Job: connect one end of a transformer's primary to a circuit board, and carry it. The primary is a copper tube, 12.5 mm outside and 34 long, lying parallel to the board with its axis 15 mm above it. It carries 24 A rms at 13.56 MHz.

Measured along the tube from its middle:
- a ferrite sleeve, 26 mm in diameter, reaches to 14.3 and may be up to 0.4 longer at each end;
- the tube ends at 17;
- the secondary's wires cross from 20.5 outwards, 11.5 mm above the board.

A second tube lies parallel, 27 mm away, with a connection of its own that must not touch this one. The joints to tube and board are both soldered, and the assembly must stand by itself while that happens. Each generator takes eight, so 4,000 a year.

An angle does both jobs: an upright with a hole for the tube, and a foot on the board. At 13.56 MHz current flows in the outer 0.02 mm of copper, so the 1 mm thickness is there for stiffness. The lug is laser-cut from ETP copper, bent once at a 1 mm inside radius and tinned for soldering.

The upright's inner face stands 15 mm from the tube's middle, clear of the longest ferrite. The tube then sticks out 1 mm beyond the upright, which gives the solder a corner to fill. The hole is 12.65 mm, a slip fit that solder can wick into.

A width of 22 mm leaves 5 mm to the neighbouring lug. With a height of 26 mm, the copper beside and above the hole is an even 4.7 mm. The foot points away from the ferrite and passes under the secondary's wires, with about 6 mm lying flat on the board.

CAD program (FreeCAD, mm):

```python
"""Primary lug. y runs outwards along the tube from the upright's inner face, 15 mm from the tube's middle; z = 0 is the board."""

import math

import FreeCAD as App
import Part
from FreeCAD import Vector

CORE_Z = 15
PRIMARY = (12.5, 0.75, 34)
LUG = (22, 8, 26)
LUG_T = 1


def folded(width, depth, height, t):
    """An L-shaped strip of sheet, bent to an inside radius of one thickness."""
    x = -width / 2
    c = 2 * t  # centre of the bend, in y and z

    def bend(r, start, end):
        m = c - r * math.cos(math.pi / 4)
        return Part.Arc(start, Vector(x, m, m), end).toShape()

    p = [
        Vector(x, 0, height),
        Vector(x, 0, c),
        Vector(x, c, 0),
        Vector(x, depth, 0),
        Vector(x, depth, t),
        Vector(x, c, t),
        Vector(x, t, c),
        Vector(x, t, height),
    ]
    section = Part.Wire([
        Part.makeLine(p[0], p[1]),
        bend(2 * t, p[1], p[2]),
        Part.makeLine(p[2], p[3]),
        Part.makeLine(p[3], p[4]),
        Part.makeLine(p[4], p[5]),
        bend(t, p[5], p[6]),
        Part.makeLine(p[6], p[7]),
        Part.makeLine(p[7], p[0]),
    ])
    return Part.Face(section).extrude(Vector(width, 0, 0))


lug = folded(LUG[0], LUG[1], LUG[2], LUG_T)
hole = Part.makeCylinder((PRIMARY[0] + 0.15) / 2, 4, Vector(0, 0, CORE_Z), Vector(0, 1, 0))

result = lug.cut(hole)
Part.show(result)
```
